A rotating axis has to find its zero and, on one of the two axes that use this part, stop at both ends of its travel. We need one part for both tasks, 600 a year.

It is fixed against the lower face of a belt pulley's hub, 30 mm across, with M3 threads 10.5 mm either side of the axis. The 12 mm shaft passes through, with a flat 5 mm from the axis, parallel to the line of threads. At zero the part points along the flat's normal into an optical sensor: beam at radius 32, slot closed beyond 38, open from 1.5 mm above the hub's face to 3.5 below.

Stop pins, 6 mm across, stand at radius 25, at -26.3 and +196.3 degrees from zero, and reach 4 mm below the hub's face. Contact is due at -10 and +180. The motor can stall against them with 1.05 N m. Zero is calibrated in software after fitting.

One flat finger can do both jobs, so this is a laser-cut plate of 2 mm 304, tumbled to take off the burr. It needs no bending.

The finger reaches radius 35: 3 mm past the beam and 3 mm short of the slot's end. At 2 mm thick it has 1.5 mm of air on both sides in the slot.

Its width follows from the pins. Contact 16.3 degrees before a pin's centre at radius 25 means half finger plus half pin is 7 mm, so the finger is 8 mm wide. The pin touches its flank 24 mm out, so a stall puts 1.05 / 0.024 = 44 N on it. At the hub's edge, 9.5 mm further in, that bends the 8 x 2 section to 20 MPa; 3 mm fillets ease the corner.

The D-shaped bore fits the shaft with 0.1 mm of play, so it can only go on one way round. Two 3.4 mm holes leave about a degree of freedom, which the calibration takes up.

The model, in OpenSCAD:

```openscad
// Home flag. Keyed on the spindle's flat and screwed to the pulley; its finger
// breaks the home beam and meets the stop pins. The face at z = 2 lies against
// the hub.

$fn = 96;

CLEAR_3 = 3.4;
SIDES = [-1, 1];
SHEET = 2;
JOURNAL = 12;
FLAT_R = 5;
PULLEY_HUB = 30;
FLAG_W = 8;
FLAG_R = 35;
FLAG_HOLES = [for (s = SIDES) [0, s * 10.5]];
TIP_R = 1;
ROOT_R = 3;

module blank() {
    offset(r = -ROOT_R) offset(delta = ROOT_R) {
        circle(d = PULLEY_HUB);
        offset(r = TIP_R) offset(delta = -TIP_R)
            translate([0, -FLAG_W / 2])
                square([FLAG_R, FLAG_W]);
    }
}

module bore() {
    difference() {
        circle(r = JOURNAL / 2 + 0.1);
        translate([FLAT_R + 0.1, -JOURNAL / 2])
            square(JOURNAL);
    }
}

module flag() {
    linear_extrude(SHEET)
        difference() {
            blank();
            bore();
            for (p = FLAG_HOLES)
                translate(p) circle(d = CLEAR_3);
        }
}

flag();
```
